In the column of a robot arm, a fixed tube must carry a 28 mm bundle of cables up through a grease-filled gear room and keep the grease off them, while the turret turns round it by ±155° at up to 110°/s. It is held in a 60 mm bore through the base's 25 mm roof; measured upward from the roof's top face, it passes a carrier with an 85 mm bore, a turning sleeve of 64 mm bore from 10 to 133.5 mm, and a 60 x 80 x 8 lip seal from 136 to 144 mm, which is lowered over it with the turret, and it must open into a cable pocket whose floor is at 149 mm. Each mouth takes a guide ring with a 50.9 mm spigot, 12 mm long, and 400 tubes are needed a year.

The tube does two jobs: it is a wall against grease and the track of a lip seal. I turn it from C45, which can be hardened, since a seal lip wants a smooth, hard-wearing surface, and at 110°/s the surface moves at only 0.06 m/s. Turning alone does not give that surface: untreated C45 is well below the 45 HRC that a lip's track needs, and the tool's spiral marks can carry grease past the lip. So I leave 0.3 mm on the diameter of the track, from 134 to 145.5 mm above the roof, have it induction-hardened to at least 45 HRC, and then plunge-grind it to 60 mm at Ra 0.2 to 0.8 µm. The wheel doesn't travel along the tube, so it leaves no spiral.

- The lower 24 mm is 60.08 mm across, a press fit in the roof that holds the tube and closes the joint.
- A collar of 63 x 4 mm lands on the roof and sets the depth. It lies inside the 85 mm carrier bore and ends 6 mm below the turning sleeve.
- Above it the tube is 60 mm across, 2 mm clear of the sleeve all round.
- The top is at 151 mm, 2 mm above the pocket's floor. Its last 5.5 mm taper at 20° to 56 mm, so the seal's lip rides up without being cut. The full diameter ends at 145.5 mm, just past the seal.
- The 50.8 mm bore grips the guide rings and leaves a 4.6 mm wall.

CAD program (build123d, mm):

```python
"""Base tube. z counts up from the floor under the robot; the roof's top face is at z = 195."""

import math
from typing import NamedTuple
from build123d import *

LEAD = 0.5
SEAL_CONE, SEAL_STARTS = 20, {60: 56, 35: 32, 30: 27.5, 16: 14}  # DIN 3760: a shaft enters its lip seal by a cone of this angle, from this diameter


def outline(corners, at=Plane.XY):
    """A sketch through corners (x, y) or (x, y, radius)."""
    if sum(a[0] * b[1] - b[0] * a[1] for a, b in zip(corners, [*corners[1:], corners[0]])) < 0:
        corners = corners[::-1]
    with BuildSketch(Plane(at) if isinstance(at, Location) else at) as sketch:
        Polygon(*[c[:2] for c in corners], align=None)
        for x, y, radius in (c for c in corners if len(c) == 3):
            fillet(sketch.vertices().sort_by_distance((x, y, 0))[0], radius)
    return sketch.sketch


def turn(profile, at=Location(), mode=Mode.ADD):
    """Revolves corners (radius, z) about the z of a place."""
    axis = Plane(at)
    revolve(outline(profile, Plane(axis.origin, axis.x_dir, -axis.y_dir)), Axis(axis.origin, axis.z_dir), mode=mode)


class Reducer(NamedTuple):
    """The flange seats on z = 0, the spigot points down, and the output face looks up."""

    flange_d: float
    flange_t: float
    pcd: float
    count: int
    screw: float
    spigot: float
    spigot_l: float
    body: float
    body_h: float
    output: float
    output_h: float
    core: float  # the bore in which the input turns
    ratio: float
    grams: float
    name: str
    sunk: bool = False  # the flange lies below z = 0, and seats on its upper face


J1_UNIT = Reducer(250, 60, 234, 16, 10, 199, 10, 250, 60, 190, 66, 85, 36.75, 19500, "cycloidal reducer, hollow, size 100C, 36.75 to 1, 980 N m")
ROOF_Z = 170
J1_SEAT = 261
TUBE_D, TUBE_BORE, TUBE_COLLAR, TUBE_TOP, PRESS = 60, 50.8, (63, 4), 346, 0.08
CARRIER_Z = J1_SEAT - J1_UNIT.output_h


def sleeve(outside, inside, cone=None):
    """The half section of a turned piece from steps (diameter, from, to) that rise in z, with a lead-in on each outer corner. cone: diameter and z of the end that enters a lip seal."""
    corners = [(d / 2, z) for d, *ends in outside for z in ends] + [(d / 2, z) for d, *ends in inside[::-1] for z in ends[::-1]]
    points = []
    for a, b, c in zip([corners[-1], *corners], corners, [*corners[1:], corners[0]]):
        sharp = (b[0] - a[0]) * (c[1] - b[1]) > (b[1] - a[1]) * (c[0] - b[0]) and b[0] > 0 and min(math.dist(a, b), math.dist(b, c)) > 2.5 * LEAD
        drop = b[0] - SEAL_STARTS[cone[0]] / 2 if cone and b[1] == cone[1] and abs(2 * b[0] - cone[0]) < 1 else 0
        cut = lambda end: LEAD if not drop else drop if end[1] == b[1] else drop / math.tan(math.radians(SEAL_CONE))
        points += [tuple(u + (v - u) * cut(end) / math.dist(b, end) for u, v in zip(b, end)) for end in (a, c)] if sharp else [b]
    return points


# The seal's track, from z = 329 to 340.5, is induction-hardened to at least 45 HRC, then plunge-ground to TUBE_D at Ra 0.2 to 0.8 µm
TUBE_OUTSIDE = [(TUBE_D + PRESS, ROOF_Z + 1, CARRIER_Z), (TUBE_COLLAR[0], CARRIER_Z, CARRIER_Z + TUBE_COLLAR[1]), (TUBE_D, CARRIER_Z + TUBE_COLLAR[1], TUBE_TOP)]
TUBE_INSIDE, TUBE_CONE = [(TUBE_BORE, ROOF_Z + 1, TUBE_TOP)], (TUBE_D, TUBE_TOP)

with BuildPart() as tube:
    turn(sleeve(TUBE_OUTSIDE, TUBE_INSIDE, TUBE_CONE))

result = tube.part
```
